Each row of a carton gripper is clamped by a lever that an air cylinder pushes. A pair of these parts, one on each side of a 40 mm square stainless tube, carries both. Take the tube's end as x = 0, outward positive, and its top face as z = 0. The lever's 10 mm pivot pin lies at x = 35, z = −62, and the cylinder's 10 mm pin at x = −18, z = 63. Lever and cylinder, 39.4 mm wide at most, move between the pair. At 6 bar the cylinder pushes with 483 N, and the lever's pivot takes 660 N, both shared by the two sides. Three rows make six in a gripper, or 1,800 a year.

Two pins and a tube's side have to be joined in one plane, so a flat plate is enough. It runs up past the tube to the cylinder's pin and slants down and outward to the lever's, in a bent strip about 30 mm wide above and 40 mm below. Flat on the tube's side, it can be welded along its edges, and the pair stands 40 mm apart, which clears the cylinder.

The upper arm is loaded most. Half the cylinder's push has 152 N across it, 63 mm above the tube: 9.6 N m, or 14 MPa in a section of 4 × 32 mm. Under the pins the pressure is about 8 MPa. So 4 mm of stainless 304 is ample, and it welds to the tube without trouble.

The outline is laser-cut. The two 10.3 mm holes are drilled in a jig, since their distance sets the clamp's position, and the play lets one pin pass both plates after welding.

The part in OpenSCAD (millimetres):

```openscad
// Lever bracket, drawn lying flat: y is the height. The tube's end is at x = 380, and its top face at y = -118.

$fn = 96;
eps = 0.01;

LEVER_PIVOT = [415, 0, -180];
LEVER_ANCHOR = [362, 0, -55];
BRACKET_THICK = 4;
PIVOT_HOLE_D = 10.3;

function unit(v) = v / norm(v);

// The arc of radius r that rounds corner b between its neighbours a and c.
function arc(a, b, c, r) =
    let (
        p = unit(a - b),
        q = unit(c - b),
        half = acos(p * q) / 2,
        centre = b + unit(p + q) * r / sin(half),
        start = b + p * r / tan(half) - centre,
        from = atan2(start.y, start.x),
        sweep = sign(cross(b - a, c - b)) * (180 - 2 * half),
        steps = ceil($fn * abs(sweep) / 360)
    )
    [for (i = [0:steps]) centre + r * [cos(from + sweep * i / steps), sin(from + sweep * i / steps)]];

// A flat face through corners [u, v, radius].
module outline(corners) {
    n = len(corners);
    points = [for (c = corners) [c[0], c[1]]];
    polygon([
        for (i = [0:n - 1])
            each arc(points[(i + n - 1) % n], points[i], points[(i + 1) % n], corners[i][2])
    ]);
}

module bracket() {
    difference() {
        linear_extrude(BRACKET_THICK)
            outline([
                [348, -41, 12],
                [348, -150, 4],
                [402, -195, 12],
                [430, -195, 12],
                [430, -168, 12],
                [380, -122, 20],
                [376, -41, 12]
            ]);
        for (p = [LEVER_PIVOT, LEVER_ANCHOR])
            translate([p.x, p.z, -eps])
                cylinder(d = PIVOT_HOLE_D, h = BRACKET_THICK + 2 * eps);
    }
}

bracket();
```
